Inside a pedal's jaw, this plate rides on the tension screw and winds up two springs as the screw turns. Datum: screw axis and the face that the springs push on; "up" is toward the jaw's roof, in mm.
- Screw: M4 x 0.7. At the lightest setting its thread runs out 3.1 behind the datum face; at the firmest the plate has moved 2.1 back, and must stop on the run-out. At the lightest setting the thread ends 2.0 ahead of the datum face, and the screw's tip, flared after fitting, stops the plate's front face 3.0 ahead.
- Spring legs: 2.2 square wire, on the rear face, 7.4 to 9.6 either side of the axis, straight from 0.7 below it to 1.7 above. Each pushes forward with up to 230 N.
- Spring coils come up to 4.0 below the axis.
- Jaw: flat ceiling 4.3 above the axis, cheeks 9.9 either side at the axis, leaning in above it to 8.3 at the ceiling, and a front wall 3.5 ahead of the datum face. A slot in the roof, 4.6 wide and from 2.6 behind the datum face to 3.5 ahead, should show the setting; the roof's top is 6.7 above the axis.
- Wet, gritty; 20,000 a year.

The outline is flat and irregular, with one thickness and a short collar, which is what pressing and sintering does well. Sintered steel, tapped, sealed and zinc plated, carries the load without machining the edges.

The plate is 3 mm thick. That leaves 0.5 mm to the front wall but is a short thread for M4, so a collar adds 1 mm at the back. It brings the thread to one diameter, all of it engaged at the firmest setting and 3 mm at the lightest. It also reaches the screw's run-out after exactly 2.1 mm of travel, so the screw is the stop and the jaw isn't. The collar tapers by 10 degrees to leave the die.

Wings reach 9.1 mm to each side, level with the screw, where the spring legs are straight. The push then goes into the thread with little tilting.

The top is flat, 0.3 mm under the ceiling, and can't turn. A 4 mm tab rises into the slot and stays just below the roof's surface as the pointer. The underside is cut to clear the coils by 0.3 mm.

CAD program (CadQuery, mm):

```python
"""Nut plate."""

import cadquery as cq

TAIL_X = -14.5
ROOF, CEILING, TENSION_Z = 16.8, 14.4, 10.1
TENSION_D = 4
TENSION_PITCH = 0.7
PLAIN_L = 5
RUN_OUT = 1.8
TURNS = 3  # from the lightest setting, as drawn, to the firmest, where the nut bottoms on the thread's run-out
TRAVEL = TURNS * TENSION_PITCH
NUT_T = 3
NUT_Y = 9.1
TAB_W = 4
NUT_PLAY = 0.3
NUT_COLLAR_D = 7
WIRE = 2.2
COIL_R = 5
NUT_LEG_X = -5.7
LEG_BEND_R = 4.4
NUT_X = NUT_LEG_X + WIRE / 2
NUT_COLLAR_L = NUT_X - TRAVEL - (TAIL_X + PLAIN_L + RUN_OUT)


def mirrored(*corners):
    """The plate whose right half has these corners (x, y, radius)."""
    corners = [*corners, *[(-x, y, radius) for x, y, radius in reversed(corners)]]
    body = cq.Workplane("XY").polyline([(x, y) for x, y, _ in corners]).close().extrude(NUT_T)
    for x, y, radius in corners:
        if radius:
            body = body.edges(cq.selectors.NearestToPointSelector((x, y, NUT_T / 2))).fillet(radius)
    return body


def nut_plate_plan():
    """About the thread: pointer tab, flat under the jaw's roof, and wings that meet the springs' legs near the screw's axis."""
    flat, low, wing = CEILING - TENSION_Z - NUT_PLAY, COIL_R + WIRE / 2 + NUT_PLAY - TENSION_Z, COIL_R + LEG_BEND_R - TENSION_Z
    return mirrored((TAB_W / 2, ROOF - TENSION_Z - NUT_PLAY, 1), (TAB_W / 2, flat, 0), (6, flat, 1), (NUT_Y, 1.3, 1),
                    (NUT_Y, wing, 0.5), (6.5, wing, 1), (3, low, 2))


hole = TENSION_D

# the collar carries the thread back to its run-out, so that the screw itself is the stop
collar = cq.Workplane("YX").circle(NUT_COLLAR_D / 2).extrude(NUT_COLLAR_L, taper=10)

plate = nut_plate_plan().union(collar)
plate = plate.faces(">Z").workplane(origin=(0, 0, 0)).hole(hole)

result = plate
```
